This block closes the lower end of a hydraulic cylinder and seals the piston rod. Heights are from the face that stands on the base; x right, y back.
- Base: 99 mm bore, 25 mm deep, to be sealed with a 95×2.65 O-ring.
- Tie rods: four, 15.9 mm, on an 88.9 mm square, clamping with 126 kN.
- Cylinder: its end stands at z 82; 88.9 mm bore, 101.5 mm spigot 7 mm long, 2.65 mm O-ring on a 97.4 mm seat at the tip.
- Rod: 63.5 mm, chromed, sliding.
- Bought seals: two U-cups 63.5×76.2×9.5, one split guide ring 63.5×66.7×19.
- J1926 ports: feed 7/8-14 (front, x −11, z 68.5), drain 7/16-20 (left, y −23, z 58).
- Constant 103 bar around the rod above the seals. What leaks past the first seal must reach the drain.
- 600 a year.

Pressure stands on this block all the time, so I cut it from ductile iron bar: a 111 mm square, 89 mm high, with its bores and seal grooves turned in line.

From the top come a 101.6 mm socket, opened to 103.2 mm at its mouth to lead the O-ring in, and a 75 mm chamber that spreads the feed oil round the rod. Below that lie the upper U-cup, a leak groove, the guide ring and the lower U-cup. The last sits partly in the 13 mm spigot, which keeps the block short.

The leak groove is 86 mm across. A 6.2 mm drilling from the cylinder's seat reaches it and crosses the drain port on the way. A 1/16 NPT plug closes its top, sunk in a 2.5 mm well so that it cannot lift the cylinder. The well ends 48.1 mm from the axis, inside the cylinder's O-ring, which therefore lies on unbroken iron.

CAD program (FreeCAD, mm):

```python
"""Lower housing."""

import FreeCAD as App
import Part
from FreeCAD import Vector
from math import radians, tan

EDGE = 1  # the usual chamfer
# Threads: d, drill
UNF_7_16 = (11.113, 9.9)
UNF_7_8 = (22.225, 20.5)
NPT_1_16 = (7.9, 6.2)  # this pipe thread is tapered and takes sealant; it is drawn straight
# Ports: thread, depth, seat, seat_depth, taper
SAE_4 = (UNF_7_16, 11.5, 12.45, 2.4, 12)
SAE_10 = (UNF_7_8, 16.7, 23.95, 2.7, 15)
GLAND_DEPTH = 2.1
GLAND_W = 3.6
BASE_BORE = 99
BLOCK = 111
LOWER_H = 89
SOCKET_D = 101.6
SOCKET_H = 7
SPIGOT_PLAY = 0.1
SOCKET_MOUTH = 103.2
SOCKET_LEAD = 2.1
TIE_PITCH = 88.9
TIE_HOLE = 17
FEED_AT = (-11, 68.5)
LOWER_DRAIN_AT = (23, 58)
SPIGOT_H, SPIGOT_GLAND_Z, THROAT_D = 13, -8, 64
CUP_D = 76.2
CUP_GROOVE_H = 10
CUP_ZS = (-8, 43)
BEARING_D = 66.75
BEARING_ZS = (8, 27.2)
LEAK_D, LEAK_ZS, LEAK_X, CHAMBER_D, CHAMBER_Z = 86, (32, 37), -37, 75, 57
LEAK_TAP_DEPTH, LEAK_WAY_DEPTH, LEAK_PORT_DRILL, FEED_PORT_DRILL = 12, 49, 17, 25
LEAK_WELL_D, LEAK_WELL = 9, 2.5  # keeps the plug under the cylinder's seat, however far its taper goes in


def turned(*points):
    """Revolves a half section, given as (diameter, z), about the z axis."""
    section = [Vector(d / 2, 0, z) for d, z in points]
    face = Part.Face(Part.makePolygon(section + section[:1]))
    return face.revolve(Vector(0, 0, 0), Vector(0, 0, 1), 360)


def bore(d, z0, z1):
    return Part.makeCylinder(d / 2, z1 - z0, Vector(0, 0, z0))


def point(d):
    """The length of a drill's point: 140 degrees."""
    return d / 2 * tan(radians(20))


def seat_foot(seat, seat_depth, taper):
    """The diameter at which a port's taper meets its 45 degree floor."""
    return seat - 2 * seat_depth * tan(radians(taper))


def port(size, drill_depth):
    (d, drill), depth, seat, seat_depth, taper = size
    foot = seat_foot(seat, seat_depth, taper)
    return turned(
        (0, 0),
        (seat, 0),
        (foot, -seat_depth),
        (d, -seat_depth - (foot - d) / 2),
        (d, -depth),
        (drill, -depth),
        (drill, -drill_depth),
        (0, -drill_depth - point(drill)),
    )


floor, spigot_d = LOWER_H - SOCKET_H, BASE_BORE - SPIGOT_PLAY
gland_d = BASE_BORE - 2 * GLAND_DEPTH

spigot = turned(
    (0, -SPIGOT_H),
    (spigot_d - 2 * EDGE, -SPIGOT_H),
    (spigot_d, -SPIGOT_H + EDGE),
    (spigot_d, SPIGOT_GLAND_Z),
    (gland_d, SPIGOT_GLAND_Z),
    (gland_d, SPIGOT_GLAND_Z + GLAND_W),
    (spigot_d, SPIGOT_GLAND_Z + GLAND_W),
    (spigot_d, 0),
    (0, 0),
)
inside = turned(
    (0, -SPIGOT_H),
    (THROAT_D, -SPIGOT_H),
    (THROAT_D, CHAMBER_Z),
    (CHAMBER_D, CHAMBER_Z),
    (CHAMBER_D, floor),
    (SOCKET_D, floor),
    (SOCKET_D, LOWER_H - SOCKET_LEAD),
    (SOCKET_MOUTH, LOWER_H),
    (0, LOWER_H),
)

housing = Part.makeBox(BLOCK, BLOCK, LOWER_H, Vector(-BLOCK / 2, -BLOCK / 2, 0))
for x in (-TIE_PITCH / 2, TIE_PITCH / 2):
    for y in (-TIE_PITCH / 2, TIE_PITCH / 2):
        housing = housing.cut(bore(TIE_HOLE, 0, LOWER_H).translated(Vector(x, y, 0)))
housing = housing.fuse(spigot).cut(inside)
for z in CUP_ZS:
    housing = housing.cut(bore(CUP_D, z, z + CUP_GROOVE_H))
housing = housing.cut(bore(BEARING_D, *BEARING_ZS)).cut(bore(LEAK_D, *LEAK_ZS))

# Feed port, on the front
housing = housing.cut(
    port(SAE_10, FEED_PORT_DRILL)
    .rotated(Vector(0, 0, 0), Vector(1, 0, 0), 90)
    .translated(Vector(FEED_AT[0], -BLOCK / 2, FEED_AT[1]))
)

# Drain port, on the left
housing = housing.cut(
    port(SAE_4, LEAK_PORT_DRILL)
    .rotated(Vector(0, 0, 0), Vector(0, 1, 0), -90)
    .translated(Vector(-BLOCK / 2, -LOWER_DRAIN_AT[0], LOWER_DRAIN_AT[1]))
)

# leads what passes the upper U-cup to the drain port
tap_d, way_d = NPT_1_16
leak_way = turned(
    (0, 0),
    (LEAK_WELL_D, 0),
    (LEAK_WELL_D, -LEAK_WELL),
    (tap_d, -LEAK_WELL),
    (tap_d, -LEAK_TAP_DEPTH),
    (way_d, -LEAK_TAP_DEPTH),
    (way_d, -LEAK_WAY_DEPTH),
    (0, -LEAK_WAY_DEPTH - point(way_d)),
)
housing = housing.cut(leak_way.translated(Vector(LEAK_X, -LOWER_DRAIN_AT[0], floor)))

result = housing.removeSplitter()
Part.show(result)
```
